- The fixed part of a robot's wrist, inside a fork that swings about it. Origin on the bend axis (y); x points to the tool.
- Forearm face at x = -180: six M8 screws on a 114 mm circle, an 8 mm pin at 210°.
- A bearing cartridge enters there: 62 mm, sealed by an O-ring, with an 80 mm collar and four M4 on 71 mm.
- Reducer on y = -44: 64 mm spigot, nine M8 at 46 mm radius, in threes 20° apart about 0°, 120° and 240° (from x toward z).
- Bearing journal on y = +44: 46 mm spigot with O-ring, four M5 on 56 mm.
- Mitre gears of 59 mm diameter run inside in grease, which must be changeable.
- The fork's cheeks stand at y = ±47, its throat 60 mm from the axis. Swung 125°, its face lies 48 mm or more from the x axis.
- Bending at the forearm 310 N m; bend torque 675 N m peak.
- 400 a year.

Two hollow cylinders that cross make up this body: a knuckle for the gears and a neck to the forearm. Crossing cores shape the inside, so I sand cast it in A356, which also keeps weight off the arm's end. Both cheeks and the flange are milled.

The fork sets the outside. The knuckle's 56 mm radius leaves 4 mm to the throat, and the neck's 44 mm leaves as much to the fork's face at full swing. Inside, a room of 31.5 to 33 mm radius clears the gears. The neck's wall is then about 10 mm, and 310 N m gives some 310,000 / 43,000 = 7 MPa. The reducer's peak torque bends the neck too: with all 675 N m added it is 985,000 / 43,000 = 23 MPa, against a yield strength of some 165 MPa in T6.

The M8 screws from the forearm lie outside the neck, so each gets its own ear, 20 mm long and tapped through; another ear holds the pin. The reducer's screws enter solid metal between room and outside.

The bores for cartridge and journal have long 30° lead-ins, so their O-rings aren't cut. A grease port above and one below let old grease out as new goes in.

CAD program (build123d, mm):

```python
"""Wrist housing."""

import math
from functools import cache
from typing import NamedTuple
from build123d import *

X, Y, Z = Vector(1, 0, 0), Vector(0, 1, 0), Vector(0, 0, 1)


def facing(way, x=0, y=0, z=0):
    """The plane through a point that looks that way."""
    return Plane((x, y, z), x_dir=Y if way.X else X, z_dir=way)


def polar(radius, angle):
    return radius * math.cos(math.radians(angle)), radius * math.sin(math.radians(angle))


def bolt_circle(count, pcd, start=0):
    return tuple(polar(pcd / 2, start + k * 360 / count) for k in range(count))


class Screws(NamedTuple):
    """Like screws whose heads bear on seat; they pass through grip before their thread begins."""
    seat: Plane
    points: list
    m: int
    length: int
    grip: float

    @property
    def places(self):
        return [self.seat.location * Pos(*point) for point in self.points]

    @property
    def on_washers(self):
        thick = WASHERS[self.m][2]
        return self._replace(seat=self.seat.offset(thick), grip=self.grip + thick)


STOCK, DRAFT, LEAD = 3, 1, 0.5
SEAL_LEAD, SEAL_ANGLE = 2, 30  # the lead-in of a bore that an O-ring is pushed into
PITCH = {3: 0.5, 4: 0.7, 5: 0.8, 6: 1, 8: 1.25, 10: 1.5, 12: 1.75, 16: 2, 20: 2.5}
WASHERS = {8: (8.4, 16, 1.6), 10: (10.5, 20, 2), 12: (13, 24, 2.5), 16: (17, 30, 3)}  # ISO 7089, 300 HV
GAUGE_D, GAUGE_DEPTH = 6, 6  # a reamed hole on either side of each axis takes a pin gauge when the axis is at zero
WRIST_JOINT = -180
WRIST_PCD, WRIST_EAR, WRIST_EAR_T = 114, 20, 20
WRIST_SCREWS = Screws(facing(-X, WRIST_JOINT - 12), bolt_circle(6, WRIST_PCD), 8, 30, 12)
WRIST_DOWEL_ANGLE = 210
WRIST_DOWEL = polar(WRIST_PCD / 2, WRIST_DOWEL_ANGLE)
NECK_R = 44
KNUCKLE_R = 56
KNUCKLE_Y = 44
BEND_SEAT = -64
BELT_FLOOR = 63
CARTRIDGE_D = 62
CARTRIDGE_COLLAR = 80
COLLAR_RECESS = 9
CARTRIDGE_SCREWS = Screws(facing(-X, WRIST_JOINT + COLLAR_RECESS - 4), bolt_circle(4, 71, 45), 4, 12, 4)
BEND_MOUNT = facing(-Y, 0, BEND_SEAT)
BEND_OUT_SCREWS = Screws(BEND_MOUNT.offset(14), [polar(46, 120 * k + step) for k in range(3) for step in (-20, 0, 20)], 8, 50, 34)  # between the reducer's cranks
TRUNNION_SCREWS = Screws(facing(Y, y=BELT_FLOOR - 6), bolt_circle(4, 56, 45), 5, 22, BELT_FLOOR - 6 - KNUCKLE_Y)
FEATURES = []


def noted(kind, **sizes):
    """Keeps a machined feature's sizes for the piece's program."""
    FEATURES.append({"kind": kind, **sizes})


def spun(outline, plane=Plane.XY, at=((0, 0),), mode=Mode.ADD):
    """Revolves (radius, height) corners about the plane's normal."""
    solid = Solid.revolve(Face(Wire.make_polygon([(r, 0, z) for r, z in outline])), 360, Axis.Z)
    add([solid.moved(plane.location * Pos(*point)) for point in at], mode=mode)


def rod(plane, d, start, end, at=((0, 0),), bore=0, mode=Mode.ADD):
    spun([(bore / 2, start), (d / 2, start), (d / 2, end), (bore / 2, end)], plane, at, mode)


def slab(plane, outline, start, end, radius=0, taper=0, mode=Mode.ADD):
    """Extrudes a polygon with round corners from start to end along the plane's normal."""
    with BuildSketch(plane.offset(start)) as sketch:
        area = sum(a[0] * b[1] - a[1] * b[0] for a, b in zip(outline, outline[1:] + outline[:1]))
        Polygon(*outline[::1 if area > 0 else -1], align=None)
        if radius:
            fillet(sketch.vertices(), radius)
    extrude(sketch.sketch, amount=end - start, taper=taper, mode=mode)


def box(x0, x1, y0, y1):
    return [(x0, y0), (x1, y0), (x1, y1), (x0, y1)]


def faced(plane, d=0, inner=0, area=None, stock=STOCK, cutter=50):
    """Mills the stock off a ring, or off a rectangle (x0, x1, y0, y1)."""
    if area:
        slab(plane, box(*area), 0, stock + 0.5, cutter / 2, mode=Mode.SUBTRACT)
    else:
        rod(plane, d, 0, stock + 0.5, bore=inner, mode=Mode.SUBTRACT)
    noted("face", plane=plane, d=d, inner=inner, area=area, stock=stock, cutter=cutter)


def bored(plane, d, depth, cored=0, fit=False, at=(0, 0), sealed=False):
    """A flat-bottomed bore in a hole of size cored; a fit has a lead-in, a long one if an O-ring seals it."""
    lead, angle = (SEAL_LEAD, SEAL_ANGLE) if sealed else (LEAD, 45)
    mouth = [(d / 2 + lead * math.tan(math.radians(angle)), 0), (d / 2, -lead)] if fit else [(d / 2, 0)]
    spun([(0, 0), *mouth, (d / 2, -depth), (0, -depth)], plane, [at], Mode.SUBTRACT)
    noted("bore", plane=plane, at=at, d=d, depth=depth, cored=cored, fit=fit, lead=lead, angle=angle)


def drilled(plane, points, d, depth, through=True, ream=False, jig=False):
    """Holes to depth; a blind one ends in the drill's point, which on the mill lies 1.5 below the reamer's end."""
    pilot, below = d - 0.3 * ream, 1.5 * (ream and not jig)
    end = [(d / 2, -depth - 0.5), (0, -depth - 0.5)] if through else [(d / 2, -depth), (pilot / 2, -depth), (pilot / 2, -depth - below), (0, -depth - below - point_of(pilot, jig))]
    spun([(0, 0.5), (d / 2, 0.5), *dict.fromkeys(end)], plane, points, Mode.SUBTRACT)
    noted("ream" if ream else "drill", plane=plane, points=points, d=d, depth=depth, through=through, jig=jig)


def point_of(d, jig):
    """The length of a drill's point: 118 degrees in the jig, 140 on the mill."""
    return d / 2 / math.tan(math.radians(59 if jig else 70))


def threaded(plane, points, m, depth, through=False, jig=False, pitch=None):
    """Tapped holes, drilled two pitches deeper if blind."""
    pitch = pitch or PITCH[m]
    core, deep = round(m - pitch + 0.001, 1), depth + 2 * pitch
    end = [(m / 2, -depth - 0.5), (0, -depth - 0.5)] if through else [(m / 2, -depth), (core / 2, -depth), (core / 2, -deep), (0, -deep - point_of(core, jig))]
    spun([(0, 0.5), (m / 2, 0.5), *end], plane, points, Mode.SUBTRACT)
    noted("tap", plane=plane, points=points, m=m, pitch=pitch, d=core, depth=depth, through=through, jig=jig)


def tap_for(screws, face=None, through=0, jig=False):
    """Tapped holes for screws: two pitches past their tips, or through a wall."""
    depth = through or screws.length - screws.grip + 2 * PITCH[screws.m]
    threaded(face or screws.seat.offset(-screws.grip), screws.points, screws.m, depth, bool(through), jig)


def gauge_hole(plane, depth=GAUGE_DEPTH):
    drilled(plane, [(0, 0)], GAUGE_D, depth, through=False, ream=True, jig=True)


def wrist_ears(plane, start, end):
    """The ears of the wrist's screws and dowel."""
    for angle in (*range(0, 360, 360 // len(WRIST_SCREWS.points)), WRIST_DOWEL_ANGLE):
        slab(plane.rotated((angle, 0, 0)), box(30, (WRIST_PCD + WRIST_EAR) / 2, -WRIST_EAR / 2, WRIST_EAR / 2), start, end, WRIST_EAR / 2 - 0.5)


def cast(body, rooms):
    add(body)
    add(rooms, mode=Mode.SUBTRACT)


GREASE_M = 10  # M10 x 1, DIN 71412


def grease_port(plane, length):
    """A thin wall is tapped right through."""
    thin = length <= 14
    threaded(plane, [(0, 0)], GREASE_M, length if thin else 9, through=thin, jig=True, pitch=1)
    if not thin:
        drilled(plane, [(0, 0)], 6 if length <= 50 else GREASE_M - 1, length, through=False, jig=True)


ACROSS, ALONG = facing(-Y), facing(X)  # sketches in (x, z) and in (y, z)
KNUCKLE_PORTS = [facing(way * Z, z=way * KNUCKLE_R) for way in (1, -1)]


@cache
def wrist_housing_body():
    with BuildPart() as body:
        spun([(0, -KNUCKLE_Y - STOCK), (KNUCKLE_R - 1, -KNUCKLE_Y - STOCK), (KNUCKLE_R, 0), (KNUCKLE_R - 1, KNUCKLE_Y + STOCK), (0, KNUCKLE_Y + STOCK)], ACROSS)
        spun([(0, WRIST_JOINT - STOCK), (48, WRIST_JOINT - STOCK), (48, WRIST_JOINT + 14), (NECK_R, WRIST_JOINT + 18), (NECK_R - 1, -30), (0, -30)], ALONG)
        wrist_ears(ALONG, WRIST_JOINT - STOCK, WRIST_JOINT + WRIST_EAR_T)
        for side in (1, -1):
            slab(ACROSS, box(-92, -62, 30, NECK_R), 0, side * 16, 3, DRAFT)
    return body.part


@cache
def wrist_housing_rooms():
    with BuildPart() as rooms:
        spun([(0, WRIST_JOINT - 40), (28, WRIST_JOINT - 40), (28, -148), (33, -142), (33, -76), (31.5, -72), (31.5, -19), (0, -19)], ALONG)
        spun([(0, 80), (29, 80), (29, 36), (33, 33), (33, -22), (20, -26), (20, -80), (0, -80)], ACROSS)
    return rooms.part


with BuildPart() as housing:
    cast(wrist_housing_body(), wrist_housing_rooms())
    flange, left, right = facing(-X, WRIST_JOINT), facing(-Y, 0, -KNUCKLE_Y), facing(Y, 0, KNUCKLE_Y)
    faced(flange, 140, 30)
    bored(flange, CARTRIDGE_COLLAR + 2, COLLAR_RECESS, 56)
    bored(flange.offset(-COLLAR_RECESS), CARTRIDGE_D, 40 - COLLAR_RECESS, 56, fit=True, sealed=True)
    tap_for(CARTRIDGE_SCREWS)
    tap_for(WRIST_SCREWS, flange, through=WRIST_EAR_T)
    drilled(flange, [(WRIST_DOWEL[0], -WRIST_DOWEL[1])], 8, WRIST_EAR_T, ream=True)
    gauge_hole(facing(-Z, 0, KNUCKLE_Y - 12, -KNUCKLE_R))
    faced(left, 136, 30)
    bored(left, 64, 12, 58, fit=True)
    tap_for(BEND_OUT_SCREWS)
    faced(right, 136, 20)
    bored(right, 46, 22, 40, fit=True, sealed=True)
    tap_for(TRUNNION_SCREWS)
    for port in KNUCKLE_PORTS:
        grease_port(port, 26)

result = housing.part
```
